- An infrared receiver on a small drone's circuit board looks up through an opening in the cover. This part keeps light from lamps inside the drone away from it.
- Datum: the board's top face, at the receiver's centre.
- Receiver: 4 × 4 mm, 0.8 mm high.
- Cover: underside at 3.3 mm, top at 4.3 mm.
- Opening: 10.4 mm across the craft and 6.4 mm along it, corners of 2.8 mm radius, with a chamfer underneath.
- A connector 1 mm high starts 4.35 mm ahead of the centre.
- The part is fitted into the cover first, from below, and must stay there while the cover is lowered onto the board and whenever it comes off.
- Cover and board may vary by a few tenths of a millimetre in distance.
- Indoor use, 10,000 a year.

A light seal between two faces whose distance varies has to be soft, so I mould it in TPE. Natural TPE is translucent, and many colours let infrared through, so the grade must be pigmented to be opaque to both visible light and the receiver's infrared.

It is an oval well, open at both ends. The neck is 0.08 mm larger than the opening all round, so it holds in the cover without glue, and it ends flush with the top. Below it, the body is about 0.6 mm larger than the opening all round. That makes a shoulder against the cover's underside, which keeps the squeeze from pushing the part out through the top.

The body is 3.7 mm tall in a 3.3 mm space. The cover therefore squeezes it 0.4 mm onto the board, about 11%, which closes the gap over the expected variation. At its foot it reaches 3.9 mm forward, short of the connector at 4.35 mm.

The well is 5.1 × 9.1 mm at the top and narrows by 1° per side, so the core pin pulls upward. It still clears the receiver by over 0.4 mm.

The part in CadQuery (millimetres):

```python
"""Hood. The soft well round the infrared receiver. Its neck is pressed into the canopy, which squeezes it onto the board; its origin lies on the board."""

import cadquery as cq

DRAFT = 1.0
SKIN = 1.0
CROWN = 29.5
OVAL_L = 10.4
OVAL_W = 6.4
HOOD_SQUEEZE, HOOD_GRIP = 0.4, 0.08  # against the board, and in the oval
BOARD_Z = 24.2
BOARD_T = 1.0
BOARD_TOP = BOARD_Z + BOARD_T


def prism(sketch, z0, z1, angle=0.0):
    """The sketch drawn from z0 to z1; with a draft angle it narrows toward z1."""
    return cq.Workplane("XY", origin=(0, 0, z0)).placeSketch(sketch).extrude(z1 - z0, taper=angle)


def oval(grow=0.0):
    """The opening over the infrared receiver."""
    return (
        cq.Sketch()
        .rect(OVAL_W + 2 * grow, OVAL_L + 2 * grow)
        .vertices()
        .fillet(OVAL_W / 2 - 0.4 + grow)
        .reset()
    )


shoulder, top = CROWN - SKIN - BOARD_TOP, CROWN - BOARD_TOP
hood = (
    prism(oval(0.7), -HOOD_SQUEEZE, shoulder, 2)
    .union(prism(oval(HOOD_GRIP), shoulder, top, DRAFT))
    .cut(prism(oval(-0.65), top, -HOOD_SQUEEZE, DRAFT))
)

result = hood
```
